The lined chamber of a bench-top furnace weighs up to 590 N when charged and stands in its case on four identical supports, with cooling air flowing through a 20 mm gap below it. Each support joins the chamber's 1.5 mm sheet-steel floor to a painted 3 mm steel deck that has a 2 mm channel web beneath it. Its axis lies 260 mm from the middle plane, where the floor's flat underside ends at 275.5 mm, and an M8 x 20 bolt with a 0.8 mm washer comes up through 9 mm holes in web and deck. Nothing may pierce the floor, because fibre boards lie on it; the chamber is slid in over the deck before it is bolted, the floor reaches about 200 °C by estimate, and 240 supports are needed a year.

The support has to keep a 20 mm gap and take a bolt from below without a hole in the chamber's floor. I make it a plain ring, 20 mm long, turned from S235 bar. That steel welds readily to the floor, so the joint needs no room above it.

The M8 thread runs right through. Washer, web and deck use 5.8 mm of the bolt, so 14.2 mm engage and the tip stops 5.8 mm short of the floor.

An outside diameter of 30 mm puts the outer edge at 275 mm, just inside the flat of the floor. Even if one support took the whole chamber, its foot would carry 590 N / 597 mm² = 1 MPa, so strength doesn't decide the size. The outer edges have 0.5 mm chamfers, so that they don't scrape the deck's paint as the chamber slides in. Zinc plating follows the welding.

The model, in build123d:

```python
"""Shell spacer."""

from build123d import *

EDGE = 0.5  # chamfer of turned pieces
SPACER_D = 30
SPACER_H = 20
UP = (0, 0, 1)
STANDING, HANGING = ((Align.CENTER, Align.CENTER, end) for end in (Align.MIN, Align.MAX))
CUT = Mode.SUBTRACT


def on(point, way, x=None):
    """A place at the point, with its z along the way."""
    return Location(Plane(point, x_dir=x, z_dir=way))


def boss(points, way, d, length, mode=Mode.ADD):
    with Locations(*[on(p, way) for p in points]):
        Cylinder(d / 2, length, align=STANDING, mode=mode)


def drill(points, way, d, depth):
    boss(points, way, d, depth, CUT)


def tube(d, bore, length):
    with BuildPart() as ring:
        Cylinder(d / 2, length, align=STANDING)
        drill([(0, 0, 0)], UP, bore, length)
    return ring.part


def rims(part, d):
    """The circular edges of that diameter, from the lowest up."""
    return part.edges().filter_by(GeomType.CIRCLE).filter_by(lambda edge: abs(2 * edge.radius - d) < 0.01).sort_by(Axis.Z)


d = SPACER_D
bore = 8
length = SPACER_H

with BuildPart() as ring:
    add(tube(d, bore, length))
    chamfer(rims(ring, d), EDGE)

result = ring.part
```
